This is the main plate of a small quadcopter, 200 a year, used dry. From its centre (x left, y aft, mm), motors stand at (±104, −72) and (±81, 72). Each pulls up 3.6 N and has four M2 screws on a 16 mm circle, and a shaft clip underneath. A second plate lies 12 mm above; place the M2.5 spacer bolts freely. Two leg blocks take M2.5 bolts at (±29.4, 10) and (±32.3, −17.8), with 2 mm pegs at (±31.1, −11.9) and (±29.4, 4). Legs 20 x 3 mm pass at (±35.2, −3.5), leaning 10° and toed 6°. Dampers for 2.5 mm sheet need 8 mm holes at (±42, −60) and (±22, 21.5). M2 screws hold boards at (0, −36), (0, −4), (±22.5, −14), (±14, 33.5) and (±14, 51). A 15.6 x 8.2 mm plug passes at (0, 44.5).

The dampers settle the thickness at 2.5 mm. Acetal sheet, laser-cut, needs no tool at 200 a year and puts every hole in one operation. Two plates share each motor's 3.6 N, so the arms can be slotted. With 1.8 N over half a 70 mm bay, 9 mm of net width sees about 7 MPa.

Three spacer bolts surround each motor, and eight more tie the centre and tail. An 8 mm opening clears the shaft clip. One pair of motor holes is slotted inward, so a motor with a 12 x 16 mm pattern also fits.

The front peg of each leg block has a round hole and the rear one a slot, so printing error in their spacing can't jam them. The leg slots are 3.8 mm wide, because a 3 mm leg leaning 10° through 2.5 mm of plate needs 3.5. An 18 x 11 mm window passes the plug. Small 2 mm holes along the arms take lacing cord for the wires; a common 2.5 mm cable tie won't pass.

CAD program (CadQuery, mm):

```python
"""Lower plate."""

import math
import cadquery as cq

SHEET, GEAR_SHEET = 2.5, 3  # plates; legs
SIDES = (1, -1)  # left, right
M2_HOLE = 2.2
M25_WIDE_HOLE = 2.9
LOWER_Z = 70
LOWER_TOP = LOWER_Z + SHEET
FRONT_X, REAR_X, MOTOR_Y, POD_SWEEP = 104, 81, 72, 29
FRONT_POD, REAR_POD = (FRONT_X, -MOTOR_Y, -POD_SWEEP), (REAR_X, MOTOR_Y, POD_SWEEP)
ROTORS = {  # x, y, heading of the pod, turning (1: anticlockwise from above), heading of the blades
    "front right": (-FRONT_X, -MOTOR_Y, 180 + POD_SWEEP, 1, 20),
    "rear right": (-REAR_X, MOTOR_Y, 180 - POD_SWEEP, -1, 115),
    "rear left": (*REAR_POD, 1, 45),
    "front left": (*FRONT_POD, -1, 25),
}
POD_CORNERS = [(27, 3.5, 3.5), (18, 8, 20), (9, 16, 14), (-1, 17.5, 6), (-8, 20, 3.2)]  # about the motor, x outward
POD_POSTS = [(21.5, 0), (-5.5, 16), (-5.5, -16)]
POD_TIE_SQUARE = 20.5
TIE_HOLE = 2
SHAFT_OPENING = 8
NOSE_CORNERS = [(8, -57.5, 7), (14, -72, 9), (50, -70, 100), (76, -74.5, 40)]
WAIST_CORNERS = [(97.5, -56.8, 15), (86, -61.5, 18), (62, -53.5, 40), (46, -32, 50), (38, 2, 80), (40.5, 27, 35), (55, 45, 35), (73, 52, 25)]
TAIL_CORNERS = [(66, 74, 12), (52, 61.5, 35), (25, 55, 80)]
ARM_SLOTS = [((53.5, -60.5, 9), (80, -68.5, 5)), ((39, 45.5, 6), (60, 57, 5))]  # the two round ends of each
ARM_TIE_HOLES = [(88, -63), (74, -72), (65, -56.5), (46, -67.5), (21, -68), (69, 57.5), (53.5, 60.5), (49, 42), (33.5, 54)]
CENTRE_POSTS = [(35.5, 18.5), (38.5, -23.5), (29, -51)]
TAIL_POSTS = [(23, 50)]
LOWER_HOLES = [(0, -20, 22), (17, -35, 14), (15, 4, 12), (31, 39, 6)]  # air and cable ways
LEAD_WINDOW_Y, LEAD_WINDOW = 44.5, (18, 11, 2)  # passes an XT60 plug
LEG_X, LEG_TOE, LEG_LEAN = 49, 6, 10
TONGUE_X, TONGUE_WIDE, SLOT_PLAY = -2, 20, 0.3  # the leg's tongue passes this plate
LEAN = math.radians(LEG_LEAN)
TAB_SLOT_WIDE = GEAR_SHEET / math.cos(LEAN) + SHEET * math.tan(LEAN) + SLOT_PLAY
BLOCK_DEEP = 5.2
BLOCK_BOLT_PITCH = 28
BLOCK_BOLTS = [(-BLOCK_DEEP / 2, s * BLOCK_BOLT_PITCH / 2) for s in SIDES]
PEGS = [(-3.2, s * 8) for s in SIDES]
PEG_D = 2
PEG_FLOAT = 0.8  # the lower plate locates the front peg in a round hole; the rear one floats in a slot along their line
DAMPERS = [(42, -60), (22, 21.5)]
DAMPER_NECK = 8
PRINT_PLAY = 0.2
MOTOR_CIRCLE = 16
SHORT_PITCH = 12  # one pair of the plate's holes is slotted inward, for motors with the 12 x 16 cross
ESC_Y = -14
ESC_HOLES = [(0, -22), (0, 10), (22.5, 0), (-22.5, 0)]
ADAPTER_Y = 49
ADAPTER_HOLES = [(s * 14, y) for s in SIDES for y in (-15.5, 2)]


def both(points):
    """Each point and, off the centre line, its twin on the right."""
    return [(s * x, *rest) for x, *rest in points for s in (SIDES if x else (1,))]


def whole(half):
    return half + [(-x, y, r) for x, y, r in reversed(half)]


def about(place, points):
    x, y, heading = place[:3]
    c, s = math.cos(math.radians(heading)), math.sin(math.radians(heading))
    return [(x + u * c - v * s, y + u * s + v * c, *rest) for u, v, *rest in points]


def on_pods(points):
    return [p for pod in ROTORS.values() for p in about(pod, points)]


def square(side):
    return [(s * side / 2, t * side / 2) for s in SIDES for t in SIDES]


def leg_plane(side, out=0):
    """The leg's outer face, moved outward by out. Its normal points to +x on both sides."""
    toe = math.radians(LEG_TOE)
    aft = cq.Vector(-side * math.sin(toe), math.cos(toe), 0)
    normal = cq.Vector(math.cos(toe) * math.cos(LEAN), side * math.sin(toe) * math.cos(LEAN), side * math.sin(LEAN))
    return cq.Plane(cq.Vector(side * LEG_X, 0, 0) + normal * (side * out), aft, normal)


def block_place(side):
    """x, y and heading of a leg block: where the middle of the tongue's inner face leaves the lower plate."""
    foot = leg_plane(side, -GEAR_SHEET).toWorldCoords((TONGUE_X, (LOWER_TOP + GEAR_SHEET * math.sin(LEAN)) / math.cos(LEAN)))
    return foot.x, foot.y, 90 - side * (90 - LEG_TOE)


def on_blocks(points):
    return [p for side in SIDES for p in about(block_place(side), points)]


MOTOR_HOLES = square(MOTOR_CIRCLE / math.sqrt(2))
FRAME_POSTS = on_pods(POD_POSTS) + both(CENTRE_POSTS)
FRAME_BOLTS = FRAME_POSTS + both(TAIL_POSTS) + on_blocks(BLOCK_BOLTS)


def outline(corners):
    """A closed wire along the corners (x, y, radius), each one rounded."""
    arcs = []
    for before, (x, y, radius), after in zip(corners[-1:] + corners[:-1], corners, corners[1:] + corners[:1]):
        corner = cq.Vector(x, y, 0)
        back = (cq.Vector(before[0], before[1], 0) - corner).normalized()
        ahead = (cq.Vector(after[0], after[1], 0) - corner).normalized()
        half_angle = back.getAngle(ahead) / 2
        reach = radius / math.tan(half_angle)
        middle = corner + (back + ahead).normalized() * (radius / math.sin(half_angle) - radius)
        arcs.append([(p.x, p.y) for p in (corner + back * reach, middle, corner + ahead * reach)])
    path = cq.Workplane("XY").moveTo(*arcs[-1][2])
    for start, middle, end in arcs:
        path = path.lineTo(*start).threePointArc(middle, end)
    return path.close()


def tapered_slot(a, b):
    heading, spread = math.atan2(b[1] - a[1], b[0] - a[0]), math.acos((a[2] - b[2]) / 2 / math.dist(a[:2], b[:2]))

    def rim(end, angle):
        return end[0] + end[2] / 2 * math.cos(heading + angle), end[1] + end[2] / 2 * math.sin(heading + angle)

    return (
        cq.Workplane("XY")
        .moveTo(*rim(a, spread))
        .threePointArc(rim(a, math.pi), rim(a, -spread))
        .lineTo(*rim(b, -spread))
        .threePointArc(rim(b, 0), rim(b, spread))
        .close()
        .extrude(SHEET)
    )


pod = [(u, -v, r) for u, v, r in reversed(POD_CORNERS)] + POD_CORNERS
plate = (
    outline(whole(NOSE_CORNERS + about(FRONT_POD, pod) + WAIST_CORNERS + about(REAR_POD, pod) + TAIL_CORNERS))
    .extrude(SHEET)
    .faces(">Z")
    .workplane()
    .pushPoints(FRAME_BOLTS)
    .hole(M25_WIDE_HOLE)
    .pushPoints(on_pods(square(POD_TIE_SQUARE)) + both(ARM_TIE_HOLES))
    .hole(TIE_HOLE)
)

up_the_leg = (LOWER_Z + SHEET / 2 + GEAR_SHEET / 2 * math.sin(LEAN)) / math.cos(LEAN)
for side in SIDES:
    for ends in ARM_SLOTS:
        plate = plate.cut(tapered_slot(*[(side * x, y, d) for x, y, d in ends]))
    middle = leg_plane(side, -GEAR_SHEET / 2).toWorldCoords((TONGUE_X, up_the_leg))
    plate = plate.cut(
        cq.Workplane("XY")
        .rect(TAB_SLOT_WIDE, TONGUE_WIDE + SLOT_PLAY)
        .extrude(SHEET)
        .rotate((0, 0, 0), (0, 0, 1), side * LEG_TOE)
        .translate((middle.x, middle.y, 0))
    )

plate = plate.pushPoints(on_pods([(0, 0)])).hole(SHAFT_OPENING)
plate = plate.pushPoints(on_pods(MOTOR_HOLES)).hole(M2_HOLE)
for x, y, heading, *_ in ROTORS.values():
    angle = heading - math.copysign(45, x * y)
    slot_x = (MOTOR_CIRCLE + SHORT_PITCH) / 4 - 1
    plate = (
        plate.pushPoints(about((x, y, angle), [(slot_x, 0), (-slot_x, 0)]))
        .slot2D((MOTOR_CIRCLE - SHORT_PITCH) / 2 + 2 + M2_HOLE, M2_HOLE, angle)  # it runs out into the shaft's opening
        .cutBlind(-SHEET)
    )

plate = plate.pushPoints(both(DAMPERS)).hole(DAMPER_NECK)
for side in SIDES:
    front, rear = about(block_place(side), PEGS[::-side])
    plate = plate.pushPoints([front]).hole(PEG_D + PRINT_PLAY)
    plate = (
        plate.pushPoints([rear])
        .slot2D(PEG_FLOAT + PEG_D + PRINT_PLAY, PEG_D + PRINT_PLAY, 90 + side * LEG_TOE)
        .cutBlind(-SHEET)
    )

for x, y, d in both(LOWER_HOLES):
    plate = plate.pushPoints([(x, y)]).hole(d)
plate = plate.pushPoints([(x, y + ESC_Y) for x, y in ESC_HOLES] + [(x, y + ADAPTER_Y) for x, y in ADAPTER_HOLES]).hole(M2_HOLE)

window_x, window_y, window_radius = LEAD_WINDOW
plate = plate.cut(
    cq.Workplane("XY", origin=(0, LEAD_WINDOW_Y, 0))
    .rect(window_x, window_y)
    .extrude(SHEET)
    .edges("|Z")
    .fillet(window_radius)
)

result = plate
```
